Design the shaft of a 3,000 rpm servo motor with a brake. Stations are in mm from the mounting face, positive into the motor.

- Machine end: M10 x 1.25 from -58 to -46; 1:10 taper from -46 to -18, 16 at its large end; key 5 x 5 x 22 centred at -32.
- Lip seal for a 30 shaft, lip at 4.
- Fixed bearing, bore 30, from 10.85 to 26.85, fitted from the machine end.
- Rotor core, bore 32, from 30 to 75, pressed on from the rear.
- Floating bearing, bore 20, from 81 to 95.
- Brake hub, bore 17, from 111 to 124, with a 5 x 5 x 12 key; 13 N m; must not slide off.
- Encoder coupling: tongue 3 wide and 3 long, tip at 134.
- Loads: 18 N m peak, 392 N sideways at -32, 490 N thrust either way.
- 20,000 a year.

Diameters step down both ways from one 36 mm collar, so every part slides on from its own end. The collar's front face stops the fixed bearing and its rear face stops the rotor.

C45 turns well and can be hardened locally. Only the seal land is hardened; land, journals, taper and the tops of the rotor seat's ridges are then ground. The land is 29.9 mm, so the 30 mm bearing passes over it without marking it. A circlip groove ahead of the bearing takes inward thrust.

The rotor seat is knurled, to 32.08 mm over its 50 ridges, to grip the core's 32 mm bore. A smooth seat of that size would stress the core to 206,000 x 0.08 / 32 = 515 MPa, and its sheet yields at about 300. The ridges are 0.11 mm wide at the top, and 0.18 where they have bitten 0.04 deep: together 9.1 of the bore's 100.5 mm. Even at 900 MPa under each, where the sheet gives way, that averages 81 MPa, and stresses the core, 69 mm across, to 2 x 81 / (1 - (32 / 69)^2) = 206 MPa. The edges of the core's nine 6 mm holes see more, but the 12.5 mm of sheet left in line with each hole carries the pull at 81 x 16 / 12.5 = 104 MPa on average. The peak torque puts only 23 N on each ridge. A relief beside the collar lets the knurling roll and the grinding wheel run out. The rear journal ends at a 26 mm shoulder. The brake seat has a keyseat and a circlip groove behind the hub.

The weakest place in torsion is the thin end of the taper's keyseat. An 11.05 mm circle still fits beside the slot there, and alone it would carry 18 N m at 68 MPa, well within C45. Centre holes at both ends serve turning and grinding.

The model, in build123d:

```python
"""Shaft."""

import math
from build123d import *

LEAD = 0.5  # lead-in chamfer
BEARING_GRIP = 0.01  # k5 journals
RECESS_FLOOR = 11
FRONT_BEARING = (30, 62, 16)  # 6206
FRONT_BEARING_AT = RECESS_FLOOR - 0.15  # 0.15 proud of the floor of the housing's recess, so that a plate screwed on there clamps its outer ring
FRONT_SHOULDER = FRONT_BEARING_AT + FRONT_BEARING[2]
SEAL = (30, 45, 6)
STACK_AT, SHEET_T, SHEETS = 30, 0.5, 90
STACK_L = SHEETS * SHEET_T
CORE_BORE = 32
CORE_GRIP = 0.08  # over the ridges of the knurl
KNURL_RIDGES, KNURL_DEPTH = 50, 0.98  # straight, 2 mm pitch; leaves the ridges 0.11 wide at the top
KNURL_RELIEF_D, KNURL_RELIEF_L = 30, 1.5  # the knurling roll runs out here
REACH, THREAD_D, THREAD_L, RELIEF_D, RELIEF_L = 58, 10, 12, 8, 2.5
TAPER_D, TAPER_L, TAPER = 16, 28, 1 / 10
TAPER_AT = THREAD_L + TAPER_L - REACH
NECK_D, NECK_END, NECK_R, COLLAR_END = 22, -11, 8, -4
SEAL_LAND_D = SEAL[0] - 0.1  # the front bearing passes over it without touching
SHOULDER_D, REAR_SHOULDER_D = 36, 26
REAR_BEARING, REAR_BEARING_AT = (20, 47, 14), 81  # 6204
HUB_SEAT_D, HUB_AT, HUB_L, HUB_SEAT_END = 17, 111, 13, 127.5
STUB_D, STUB_END, TONGUE_W, TONGUE_L = 10, 131, 3, 3
KEY_W = 5  # DIN 6885
KEYSEAT_W = KEY_W - 0.02  # P9
TAPER_KEY_L, TAPER_KEY_AT, TAPER_KEY_FLOOR = 22, -32, 4.3
HUB_KEY_L, HUB_KEY_FLOOR = 12, 5.5
CIRCLIPS = {30: (28.6, 1.5, 1.6, 35.6, 5), 17: (16.2, 1, 1.1, 20.8, 3.8), 8: (7.6, 1, 1.1, 10.2, 0)}


def slope(length, angle):
    return length * math.tan(math.radians(angle))


def round_corner(before, here, after, radius):
    """Start, middle and end of the arc that rounds a corner."""
    back, on = (before - here).normalized(), (after - here).normalized()
    half = math.radians(back.get_angle(on)) / 2
    leg, rise = radius / math.tan(half), radius / math.sin(half) - radius
    return [here + back * leg, here + (back + on).normalized() * rise, here + on * leg]


def runs(points, closed=True):
    """An outline as straight runs (a, b) and arcs (a, middle, b)."""
    places = [Vector(*p[:2]) for p in points]
    stops = [round_corner(places[k - 1], places[k], places[(k + 1) % len(places)], p[2]) if any(p[2:]) else [places[k]] for k, p in enumerate(points)]
    out = []
    for stop, after in zip(stops, stops[1:] + [stops[0] if closed else None]):
        if len(stop) == 3:
            out.append(tuple(stop))
        if after and (after[0] - stop[-1]).length > 1e-6:
            out.append((stop[-1], after[0]))
    return out


def outline(points, plane=Plane.XY):
    with BuildSketch(plane) as sketch:
        with BuildLine():
            for run in runs(points):
                (Line if len(run) == 2 else ThreePointArc)(*run)
        make_face()
    return sketch.sketch


def revolved(points):
    with BuildPart() as body:
        revolve(outline(points, Plane.XZ), Axis.Z)
    return body.part


def ring(inside, outside, start, end):
    return revolved([(inside / 2, start), (outside / 2, start), (outside / 2, end), (inside / 2, end)])


def knurl_groove():
    """A 90-degree groove between two ridges of the rotor seat; it lies on +x."""
    top, half = CORE_SEAT_D / 2, KNURL_DEPTH
    section = [(top - KNURL_DEPTH, 0), (top, -half), (top + LEAD, -half), (top + LEAD, half), (top, half)]
    with BuildPart() as groove:
        extrude(outline(section, Plane.XY.offset(STACK_AT + KNURL_RELIEF_L / 2)), amount=STACK_L + 2, dir=(0, 0, 1))
    return groove.part


FRONT_JOURNAL_D, REAR_JOURNAL_D = FRONT_BEARING[0] + BEARING_GRIP, REAR_BEARING[0] + BEARING_GRIP
CORE_SEAT_D, HUB_JOURNAL_D = CORE_BORE + CORE_GRIP, HUB_SEAT_D - 0.03
REAR_JOURNAL_END = REAR_BEARING_AT + REAR_BEARING[2] + 1
TAPER_TIP_D, SHAFT_END = TAPER_D - TAPER * TAPER_L, STUB_END + TONGUE_L
SHAFT_FRONT = [
    (THREAD_D / 2 - 1, -REACH), (THREAD_D / 2, 1 - REACH), (THREAD_D / 2, THREAD_L - REACH),
    (TAPER_TIP_D / 2 - LEAD, THREAD_L - REACH), (TAPER_TIP_D / 2 + TAPER * LEAD / 2, THREAD_L - REACH + LEAD),
    (TAPER_D / 2, TAPER_AT), (TAPER_D / 2, NECK_END - 3, NECK_R), (NECK_D / 2, NECK_END), (NECK_D / 2, COLLAR_END, 1.5),
    (SEAL_LAND_D / 2 - 0.8, COLLAR_END), (SEAL_LAND_D / 2, COLLAR_END + 1.5), (SEAL_LAND_D / 2, FRONT_BEARING_AT - LEAD),
    (FRONT_JOURNAL_D / 2, FRONT_BEARING_AT + LEAD), (FRONT_JOURNAL_D / 2, FRONT_SHOULDER),
    (SHOULDER_D / 2 - 0.3, FRONT_SHOULDER), (SHOULDER_D / 2, FRONT_SHOULDER + 0.3)]
SHAFT_REAR = [
    (STUB_D / 2 - LEAD, SHAFT_END), (STUB_D / 2, SHAFT_END - LEAD), (STUB_D / 2, HUB_SEAT_END),
    (HUB_JOURNAL_D / 2 - LEAD, HUB_SEAT_END), (HUB_JOURNAL_D / 2, HUB_SEAT_END - LEAD), (HUB_JOURNAL_D / 2, HUB_AT),
    (REAR_BEARING[0] / 2 - 0.5, HUB_AT), (REAR_BEARING[0] / 2 - 0.2, HUB_AT - 0.3), (REAR_BEARING[0] / 2 - 0.2, REAR_JOURNAL_END + 0.8),
    (REAR_JOURNAL_D / 2, REAR_JOURNAL_END), (REAR_JOURNAL_D / 2, REAR_BEARING_AT),
    (REAR_SHOULDER_D / 2 - 0.3, REAR_BEARING_AT), (REAR_SHOULDER_D / 2, REAR_BEARING_AT - 0.3), (REAR_SHOULDER_D / 2, STACK_AT + STACK_L + 2),
    (CORE_SEAT_D / 2 - LEAD, STACK_AT + STACK_L + 2), (CORE_SEAT_D / 2, STACK_AT + STACK_L + 0.5), (CORE_SEAT_D / 2, STACK_AT + KNURL_RELIEF_L),
    (KNURL_RELIEF_D / 2, STACK_AT + KNURL_RELIEF_L), (KNURL_RELIEF_D / 2, STACK_AT), (SHOULDER_D / 2, STACK_AT)]
FRONT_GROOVE_AT, REAR_GROOVE_AT = FRONT_BEARING_AT - CIRCLIPS[30][2], HUB_AT + HUB_L
HUB_KEY_AT = HUB_AT + HUB_L / 2
KEYSEATS = [(TAPER_KEY_AT, TAPER_KEY_L, TAPER_KEY_FLOOR), (HUB_KEY_AT, HUB_KEY_L, HUB_KEY_FLOOR)]
FRONT_CENTRE_D, REAR_CENTRE_D = 4, 2  # centre holes

with BuildPart() as part:
    add(revolved([
        (0, slope(FRONT_CENTRE_D / 2, 60) - REACH), (FRONT_CENTRE_D / 2, -REACH), *SHAFT_FRONT,
        *SHAFT_REAR[::-1], (REAR_CENTRE_D / 2, SHAFT_END), (0, SHAFT_END - slope(REAR_CENTRE_D / 2, 60))]))
    add(ring(RELIEF_D, THREAD_D + 1, THREAD_L - REACH - RELIEF_L, THREAD_L - REACH), mode=Mode.SUBTRACT)
    for d, at in ((30, FRONT_GROOVE_AT), (17, REAR_GROOVE_AT)):
        add(ring(CIRCLIPS[d][0], d + 1, at, at + CIRCLIPS[d][2]), mode=Mode.SUBTRACT)
    for at, length, floor in KEYSEATS:
        with BuildSketch(Plane.XZ.offset(floor)):
            with Locations((0, at)):
                SlotOverall(length, KEYSEAT_W, rotation=90)
        extrude(amount=KEY_W, mode=Mode.SUBTRACT)
    # Knurl that grips the rotor core
    with PolarLocations(0, KNURL_RIDGES):
        add(knurl_groove(), mode=Mode.SUBTRACT)
    # Tongue for the encoder's coupling
    with Locations([(way * (TONGUE_W + STUB_D) / 2, 0, SHAFT_END) for way in (-1, 1)]):
        Box(STUB_D, 2 * STUB_D, 2 * TONGUE_L, mode=Mode.SUBTRACT)

result = part.part
```
